The lower half of a robot cleaner's pull-out box holds dust on the right and water on the left. In mm: x forward and y left from the robot's centre, z from the floor.

- Bay: front wall at x −65, open from y −72 to 35; sides at y ±87; behind x −94, ±129.5. Floor at z 13 as far back as x −94. Runners below, up to z 24, at y ±110 to ±124. A mop lies below z 10.5.
- The rear continues the robot's round, radius 165.6.
- Upper half welded on at z 50.
- Dirt enters in front, y −16 to 28, z 26 to 38. The soft seal there rises with its frame, which tilts, by up to 11 mm.
- Pump valve: 7 mm hole, rear-facing bay step, y 97, z 21.
- The dock sucks at the rear centre through a cup 47 wide and 31 high, centred at z 35, up to 14 kPa. An emptying flap, 27 by 24, swings outward clear of the cup on 2.2 mm studs at y ±7, z 44.7.
- Contents visible; fingers need a hold.
- 60,000 a year.

Contents must show and the walls bear suction, so the tub is smoked PC, injection moulded with 2 mm walls. Side cores form inlet, water outlet and rear port. The rear core also forms the finger lip and the wall above it, as the lip stands 1.2 mm proud and would lock in a mould that only opens downward.

It fills the bay with 0.3 mm of play, to which the draft of tub and bay adds 0.4 mm at front and sides, and is raised over the runners. A partition runs from y 32 in front to y 14 at the rear, 2.6 mm thick at its foot and 1.8 mm at the weld. The largest flat is the bin's floor, about 85 by 120 mm: 0.44 × 0.014 × 85² / 2² = 11 MPa, well within PC.

The port, 24 by 15 mm, lies in a niche 15 mm deep, so the flap opens without meeting the dock's cup. The niche is 28.4 mm wide, which leaves the cup a wall to land on.

Above the inlet a shallow ramp, 1 mm proud at the top, keeps the seal pressed over the first 4 mm of its frame's lift. The frame tilts as it rises, so at the full 11 mm the seal's top edge stands 3 mm off the box, and air leaks in there until the frame sinks back. A lip 40 mm wide under the rear edge gives the fingers a hold.

The part in CadQuery (millimetres):

```python
"""Box tub."""

import math
import cadquery as cq

WALL = 2
DRAFT = 0.6  # degrees
FILLET = WALL / 2
PLAY = 0.3
SKIRT_Z = 19
LEDGE_Z = 22
CURB_Z = LEDGE_Z + WALL
THROAT_Y = (-16, 28)
THROAT_Z = (19, 38)
THROAT_RIM = 5
PUMP_AT = (97, 21)
BAY_X, BAY_Y = (-65, -94), (87, 129.5)  # its inner steps
BOX_R = 165.6
BOX_Z = 13.3
BOX_SEAMS = (50, 65)
RUNNER_Y = 108
PARTITION = [(-86, 32), (-104, 14)]
GRIP_W, GRIP_R, GRIP_Z = 40, 166.8, 18.4  # the finger lip under the rear edge
INLET_Z, PORT_Y, PORT_Z = (26, 38), 12, (24.8, 40)
PORT_X, NICHE_Y, NICHE_Z = 15 - BOX_R, 14.2, (22.8, 47.3)  # the emptying flap swings in a niche, out of reach of the dock's seal
STUD_D = 2.2
STUDS = [(7, 44.7), (-7, 44.7)]

seam = BOX_SEAMS[0]


def inset(height, draft=DRAFT):
    """How far a drafted side moves in over this height."""
    return abs(height) * math.tan(math.radians(draft))


def flat_sided(start, end, z0, z1):
    """A solid with flat sides from one outline on z0 to another on z1."""
    start, end = [(x, y, z0) for x, y in start], [(x, y, z1) for x, y in end]
    sides = [(a, b, d, c) for a, b, c, d in zip(start, start[1:] + start[:1], end, end[1:] + end[:1])]
    faces = [
        cq.Face.makeFromWires(cq.Wire.makePolygon([cq.Vector(*p) for p in loop], close=True))
        for loop in (start, end, *sides)
    ]
    return cq.Workplane(obj=cq.Solid.makeSolid(cq.Shell.makeShell(faces)))


def rect(x0, x1, y0, y1):
    return [(x0, y0), (x1, y0), (x1, y1), (x0, y1)]


def drafted(x0, x1, y0, y1, z0, z1, draft=DRAFT):
    """A block, at its size on z0, drawn to z1 and narrowing by the draft."""
    less = inset(z1 - z0, draft)
    return flat_sided(rect(x0, x1, y0, y1), rect(x0 + less, x1 - less, y0 + less, y1 - less), z0, z1)


def turned(profile):
    """A profile of (radius, z) revolved about the upright axis."""
    return cq.Workplane("XZ").polyline(profile).close().revolve(360, (0, 0, 0), (0, 1, 0))


def drafted_disc(r, z0, z1):
    """A disc, at its size on z0, drawn to z1 and narrowing by the draft."""
    return turned([(0, z0), (r, z0), (r - inset(z1 - z0), z1), (0, z1)])


def rounded(width, height, r):
    return cq.Sketch().rect(width, height).vertices().fillet(r)


def smoothed(room, mouth):
    """A hollow with its corners rounded, up to its mouth at this height."""

    def is_convex(edge):
        middle = edge.positionAt(0.5)
        a, b = (face.normalAt(middle) for face in edge.ancestors(room, "Face").Faces())
        return not room.isInside(middle + (a - b) * 0.1)

    return room.fillet(FILLET, [e for e in room.Edges() if abs(e.Center().z - mouth) > 0.01 and is_convex(e)])


def tub_body(less=0):
    """The tub's outside, or the room inside a wall of this thickness; each wing is raised over its runner."""
    low = BOX_Z + less
    (front, step), (side, wing) = (x - PLAY - less for x in BAY_X), (y - PLAY - less for y in BAY_Y)
    plan = drafted(-200, front, -side, side, seam, low).union(drafted(-200, step, -wing, wing, seam, low))
    dish = turned([(0, low), (136 - less / 4, low), (170, SKIRT_Z + 1 + less), (170, seam), (0, seam)])
    body = dish.intersect(drafted_disc(BOX_R - less, seam, low)).intersect(plan)
    z0, z1 = BOX_Z - 1, CURB_Z + 0.2 + less
    for s in (1, -1):
        raised = drafted(-200, 0, *sorted((s * (RUNNER_Y - less), s * 200)), z0, z1)
        if not less:
            raised = raised.intersect(drafted_disc(BOX_R - 2.2, z0, z1))
        body = body.cut(raised)
    return body


def inlet_prism():
    x0, x1 = BAY_X[0] - 3.5, BAY_X[0] + 30
    return (
        cq.Workplane("YZ", origin=(x0, sum(THROAT_Y) / 2, sum(INLET_Z) / 2))
        .placeSketch(rounded(THROAT_Y[1] - THROAT_Y[0], INLET_Z[1] - INLET_Z[0], 3))
        .extrude(x1 - x0)
    )


def port_prism():
    """The niche, the emptying port in its back wall, and the holes for the flap's studs."""
    depth = 45
    width, height, grow = 2 * NICHE_Y, NICHE_Z[1] - NICHE_Z[0], inset(depth)
    niche = (
        cq.Workplane("YZ", origin=(PORT_X - depth, 0, sum(NICHE_Z) / 2))
        .placeSketch(rounded(width + 2 * grow, height + 2 * grow, 2 + grow))
        .extrude(depth, taper=DRAFT)
    )
    port = (
        cq.Workplane("YZ", origin=(PORT_X, 0, sum(PORT_Z) / 2))
        .placeSketch(rounded(2 * PORT_Y, PORT_Z[1] - PORT_Z[0], 3))
        .extrude(3.5)
    )
    studs = cq.Workplane("YZ", origin=(PORT_X, 0, 0)).pushPoints(STUDS).circle(STUD_D / 2).extrude(3.5)
    return niche.union(port).union(studs)


def outlet_prism():
    return cq.Workplane("YZ", origin=(BAY_X[1] - 3.5, *PUMP_AT)).circle(7 / 2).extrude(63.5)


def dust_side(grow=0):
    """The edge of the dust's side of the partition."""
    (x0, y0), (x1, y1) = PARTITION
    shift = grow * math.tan(math.pi / 8)
    return [(-5, y0 + grow), (x0 - shift, y0 + grow), (x1 - shift, y1 + grow), (-175, y1 + grow)]


def partition_plan(less=0):
    return dust_side(WALL + 0.3 - less) + dust_side(-0.3 + less)[::-1]


def niche_plan(grow=0):
    """The niche with the wall around it."""
    back, side = PORT_X + WALL - 0.05 + grow, NICHE_Y + WALL + grow
    return (
        cq.Sketch()
        .polygon([(-180, -side), (back, -side), (back, side - 1), (-180, side - 1), (-180, -side)])
        .vertices(">X and <Y")
        .fillet(2 + grow)
    )


tub = tub_body()

# A ramp over the inlet follows the soft seal as its frame begins to lift.
x = BAY_X[0] - PLAY
y0, y1 = THROAT_Y[0] - THROAT_RIM, THROAT_Y[1] + THROAT_RIM + 1
tub = tub.union(
    cq.Workplane("XZ", origin=(0, y1, 0))
    .polyline([(x - 0.5, THROAT_Z[1] + 3), (x + 1, seam), (x - 0.5, seam)])
    .close()
    .extrude(y1 - y0)
)

partition = flat_sided(partition_plan(), partition_plan(inset(seam - BOX_Z)), BOX_Z, seam)
niche_top = seam - 1
drop = niche_top - BOX_Z
niche = cq.Workplane("XY", origin=(0, 0, BOX_Z)).placeSketch(niche_plan(inset(drop))).extrude(drop + 2, taper=DRAFT)

grip = turned([(GRIP_R - 3, BOX_Z), (GRIP_R - 0.6, BOX_Z), (GRIP_R, GRIP_Z), (GRIP_R - 1.8, GRIP_Z + 1), (GRIP_R - 3.5, GRIP_Z + 1)])
tub = tub.union(grip.intersect(drafted(-BOX_R - 10, -BOX_R + 10, -GRIP_W / 2, GRIP_W / 2, GRIP_Z + 1, BOX_Z)))

inside = tub_body(WALL).cut(partition)
for room in inside.cut(niche).solids().vals():
    tub = tub.cut(cq.Workplane(obj=smoothed(room, seam)))

# The niche ends below the rim, and the dust's room runs on over it.
over_niche = (
    inside.intersect(drafted(-180, PORT_X + 5, -NICHE_Y - 6, PARTITION[1][1] + 1, niche_top, seam + 1, 0))
    .faces("<Z")
    .vertices("<X")
    .ancestors("Edge")
    .fillet(FILLET)
)
tub = tub.cut(over_niche)

tub = tub.cut(
    drafted(-180, PORT_X, -NICHE_Y, NICHE_Y, BOX_Z, NICHE_Z[0] - WALL)
    .intersect(drafted_disc(BOX_R - WALL - PLAY, BOX_Z, NICHE_Z[0] - WALL))
)
tub = tub.cut(inlet_prism()).cut(port_prism()).cut(outlet_prism())

# The skirt over each runner is set back a little.
for s in (1, -1):
    tub = tub.cut(
        drafted(-200, -90, *sorted((s * (RUNNER_Y + 1), s * 200)), CURB_Z + 3, BOX_Z, -DRAFT)
        .cut(drafted_disc(BOX_R - 0.9, CURB_Z + 3, BOX_Z))
    )

result = tub
```
